The hire customer's sensors and accessories clamp to standard 12 mm rails under and over a drone's hub.

- Outside diameter 12 mm, smooth and straight.
- Two split clamps hold it to the hub, 55 mm to each side of its middle; each is 12 mm wide with a 12.05 mm bore.
- Two more clamps or open hooks, also 12 mm wide, carry the load 80 mm to each side of the middle.
- Each of these outer ones pulls with up to 90 N.
- Payloads are hung on and taken off daily, outdoors.
- Every gram counts against the take-off limit.
- 400 are needed a year.

The loads hang 25 mm outboard of the supports, so the rail bends by 90 × 25 = 2,250 N mm. A tube with a 1 mm wall has a section modulus of 88 mm³ and sees about 26 MPa. A solid bar would be stronger than anyone needs and weigh 60 g instead of 18.

I choose 7075 because the thin wall is gripped by clamps and knocked by hooks every day, and a hard alloy dents less. Anodising protects the surface.

The outer clamps reach to 86 mm from the middle. At 190 mm long, the rail stands 9 mm past them at each end, so a hook need not be placed exactly. There are no holes: everything grips by friction, and any accessory can sit anywhere that is free. It is simply sawn from drawn tube.

The part in OpenSCAD (millimetres):

```openscad
// Rail, along z from one end at z = 0; its middle is at z = 95.

$fn = 96;

TUBE_WALL = 1;
RAIL_D = 12;
RAIL_L = 190;

eps = 0.01;

difference() {
    cylinder(d = RAIL_D, h = RAIL_L);
    translate([0, 0, -eps])
        cylinder(d = RAIL_D - 2 * TUBE_WALL, h = RAIL_L + 2 * eps);
}
```
